The window of a vacuum glove box is a 544 x 269 mm glass pane between two rubber frames, and this part presses the stack down onto its seat. It bolts to a flat flange, 580 x 305 mm outside with bars 16 mm wide, through 30 M6 studs that stand round the edge of a grid centred on the window, 11 across at 56 mm and 6 up at 57 mm; the upper rubber is about 11 mm wide round a 527 x 250 hole, the rubbers stand 2.5 mm proud of the flange until tightened, and they push back with an estimated 1 MPa. The box's own opening behind the glass is 526 x 249 mm and should not be hidden, the outside is wiped with 70% ethanol, and yearly need is 200.

The rubbers must be squeezed by the same amount everywhere, however hard each nut is turned. A flat plate does that: it comes down until it lies on the flange, and the 2.5 mm is then taken up.

I laser cut it from 4 mm 304, 580 x 305 mm like the flange. The opening is 526 x 249, so it hides none of the view and still reaches 9 to 10 mm over the glass.

On the long sides the rubber pushes with about 11 N per mm, 12 mm inside the stud line. Along that line, less the holes, the plate sees 11 x 12 / (4² / 6) / 0.88 = 56 MPa, well below the 210 or so at which 304 yields.

The 30 holes are 6.6 mm, which gives each stud 0.3 mm all round, so the frame drops over all of them at once. Their centres lie 10 mm from the outer edge.

CAD program (CadQuery, mm):

```python
"""Clamp frame."""

import cadquery as cq

FRAME = (580, 305)
FRAME_T = 4
OPENING = (526, 249)
STUD_PITCH = (56, 57)
STUD_COUNT = (11, 6)
STUD_HOLE = 6.6
CORNER_R = 3
STUDS = [((i - (STUD_COUNT[0] - 1) / 2) * STUD_PITCH[0], (j - (STUD_COUNT[1] - 1) / 2) * STUD_PITCH[1])
         for i in range(STUD_COUNT[0]) for j in range(STUD_COUNT[1])
         if i in (0, STUD_COUNT[0] - 1) or j in (0, STUD_COUNT[1] - 1)]

opening = (
    cq.Workplane("XY")
    .rect(*OPENING)
    .extrude(FRAME_T)
    .edges("|Z")
    .fillet(CORNER_R)
)

frame = (
    cq.Workplane("XY")
    .rect(*FRAME)
    .extrude(FRAME_T)
    .edges("|Z")
    .fillet(CORNER_R)
    .cut(opening)
    .faces(">Z")
    .workplane(origin=(0, 0, 0))
    .pushPoints(STUDS)
    .hole(STUD_HOLE)
)

result = frame
```
